A spring-energised seal, 10 x 16 x 4 mm, parts a helium cylinder from the crankcase below it, and this piece keeps it in its pocket while a 10 mm rod slides through, 25 mm each way at 72 rpm. It lies in a round recess in the aluminium housing, 34 mm across and 5 mm deep, centred on the rod, with the seal's pocket in the recess's floor. The displacer comes down to 1.5 mm above the recess's rim. The seal's lips face upward and must feel the cylinder's pressure, 7 to 22 bar; friction pulls the seal up with 32 N at most. Everything runs dry in clean helium and is opened for a new seal every 16,000 hours. 300 a year are needed.

Nothing may stand above the recess, because the displacer stops 1.5 mm away. The keeper is therefore a flat ring exactly 5 mm thick, and its three M3 screws have their heads sunk 3.2 mm, which puts them 0.2 mm below the surface. The 1.8 mm left under each head is ample for a pull of 32 N shared by three.

The hole is 10.5 mm. That leaves about 0.25 mm round the rod, so the keeper never rubs on it, and the cylinder's gas reaches the seal's lips and presses them apart. It still covers the outer 2.75 mm of the seal all round.

The screws stand on a 25 mm circle, where their threads in the housing keep 3 mm of metal to the seal's pocket. The outside, 33.9 mm, centres the ring in the recess, and a 0.5 mm chamfer on the lower edge helps it in. Getting it out is harder: it lies flush, with 0.05 mm round it and the rod in its hole, and a plain ring would offer no grip when the seal is due. Three M3 threads therefore go right through it, midway between the screws on the same 25 mm circle. Its own M3 x 8 screws, turned into them, push against the recess's floor, lift the ring by up to 3 mm and give a hold to draw it out by.

It is turned from 6061-T6 bar, then drilled, counterbored and tapped. The load is small, and it expands with the housing around it.

The model, in build123d:

```python
"""Keeper. Screwed down over the rod seal."""

from build123d import *

SLIP = 0.1  # play of spigots and of brazed and welded sockets
ROD_D = 10
KEEPER_D, KEEPER_T, KEEPER_PCD, KEEPER_SCREWS, KEEPER_SINK = 34, 5, 25, 3, 3.2
UP = (Align.CENTER, Align.CENTER, Align.MIN)


def boss(d, low, high, mode=Mode.ADD):
    with Locations((0, 0, low)):
        Cylinder(d / 2, high - low, align=UP, mode=mode)


def bore(d, low, high):
    boss(d, low, high, Mode.SUBTRACT)


def rim(body, d, z):
    return [e for e in body.edges().filter_by(GeomType.CIRCLE)
            if abs(e.radius - d / 2) < 0.01 and (e.arc_center - Vector(0, 0, z)).length < 0.01]


def ease(body, size, *rims):
    """Chamfers the rims (diameter, z)."""
    chamfer([e for d, z in rims for e in rim(body, d, z)], size)


def make_ring(outside, inside, length):
    with BuildPart() as ring:
        boss(outside, 0, length)
        bore(inside, 0, length)
    return ring.part


with BuildPart() as keeper:
    add(make_ring(KEEPER_D - SLIP, ROD_D + 0.5, KEEPER_T))
    ease(keeper, 0.5, (KEEPER_D - SLIP, 0))
    with Locations((0, 0, KEEPER_T)), PolarLocations(KEEPER_PCD / 2, KEEPER_SCREWS):
        CounterBoreHole(3.4 / 2, 6 / 2, KEEPER_SINK)
    with PolarLocations(KEEPER_PCD / 2, KEEPER_SCREWS, 180 / KEEPER_SCREWS):
        Hole(3 / 2)  # M3 threads, in which the ring's own screws jack it out

result = keeper.part
```
